- Two of these limit the vertical travel of a robot's hollow, hardened 20 mm tool shaft, which can't be drilled.
- Positions from the shaft's tip: the lower one between 30 mm, where the gripper's clamp ends, and 42 mm; the upper one from 419 mm to a circlip at 431.
- Each meets a urethane ring, 32 mm outside, 21 inside and 3 thick, of Shore 90 A, face to face.
- The upper one sinks through a 43 mm hole in the cover.
- Load at the stop: 450 N from the drive plus 66 N of weight, met in a jog at up to 250 mm/s. With the turning nut and motor counted in, about 25 kg are then on the move.
- It is fitted and removed with the shaft in place, and should leave no mark on it.
- 2,000 a year.

A set screw would mark the shaft, so the collar is slit and clamps all round. It is turned in C45: bore 20, thickness 10.7 to leave room for a circlip under the lower one, outside 40, which covers the 32 mm urethane ring and passes the 43 mm hole with 1.5 mm to spare.

One M4 screw crosses the 1.5 mm slit, 14.5 mm from the axis. Drawn up to 3 kN, and with the far side as the hinge, it presses each half on the shaft with about 6 kN; at a friction of 0.1 that holds about 1.2 kN, against a steady 516 N. This is an estimate, to be tested by pushing a collar off.

Friction alone does not hold a hit at 250 mm/s. The 25 kg bring 0.8 J to a ring of about 6 kN/mm (458 mm² at some 40 MPa, 3 mm thick), and the force peaks near 3.6 kN. The upper collar is pushed against its circlip, whose groove bears about 5 kN. The lower one is pushed toward the tip, and on friction alone it would slip: its grip is about 2.4 kN short. So it rests on a second circlip, 20 x 1.2. The shaft's designer is asked for the groove, from 30 to 31.3 mm and 19 mm across at its bottom, which bears the same 5 kN. That leaves 10.7 mm up to 42 mm, and the collar is made so thick. The same collar serves above, where a bought shim ring, 20 x 28 and 1.3 thick, lies between it and its circlip and fills the 12 mm.

The lower collar goes on from the tip, then its circlip; the upper collar from the top, then the shim ring and its circlip. Each is pushed against its circlip, the upper one through the ring, before its screw is tightened.

The screw's head sits in a notch open to the side, inside the 40 mm circle, so nothing catches on the cover. The bore and outer edges have 0.5 mm chamfers. After slitting, the collar is tumbled and blackened.

CAD program (CadQuery, mm):

```python
"""Stop collar."""

import cadquery as cq

CLEAR = {3: 3.4, 4: 4.5, 5: 5.5, 6: 6.6, 8: 9, 10: 11}  # ISO 273 medium
LEAD = 0.5  # lead-in chamfers

QUILL_D = 20
COLLAR_D = 40
COLLAR_H = 10.7  # with 1.3 for the lower one's circlip, or the upper one's shim ring, it fills 12
COLLAR_SLIT = 1.5
COLLAR_SCREW_X = -14.5
COLLAR_SEAT = 5
COLLAR_SIDE = cq.Workplane("ZX", origin=(COLLAR_SCREW_X, 0, COLLAR_H / 2))
COLLAR_NOTCH = 7.5  # open to the side, for the screw's head
COLLAR_BOLT = COLLAR_SIDE.circle(CLEAR[4] / 2).extrude(COLLAR_D / 2)
COLLAR_TAP = COLLAR_SIDE.circle(4 / 2).extrude(-16)


def collar_section():
    r, inner = COLLAR_D / 2, QUILL_D / 2
    return [(inner + LEAD, 0), (r - LEAD, 0), (r, LEAD), (r, COLLAR_H - LEAD), (r - LEAD, COLLAR_H), (inner + LEAD, COLLAR_H), (inner, COLLAR_H - LEAD), (inner, LEAD)]


slit = cq.Workplane("XY").box(COLLAR_D, COLLAR_SLIT, COLLAR_H, centered=(False, True, False)).translate((-COLLAR_D, 0, 0))

# Where the screw head bears
notch = (
    COLLAR_SIDE.workplane(offset=COLLAR_SEAT)
    .moveTo(-COLLAR_NOTCH / 2, -COLLAR_D / 2)
    .lineTo(-COLLAR_NOTCH / 2, 0)
    .threePointArc((0, COLLAR_NOTCH / 2), (COLLAR_NOTCH / 2, 0))
    .lineTo(COLLAR_NOTCH / 2, -COLLAR_D / 2)
    .close()
    .extrude(COLLAR_D / 2)
)

result = (
    cq.Workplane("XZ")
    .polyline(collar_section())
    .close()
    .revolve(360, (0, 0, 0), (0, 1, 0))
    .cut(slit)
    .cut(notch)
    .cut(COLLAR_BOLT)
    .cut(COLLAR_TAP)
)
```
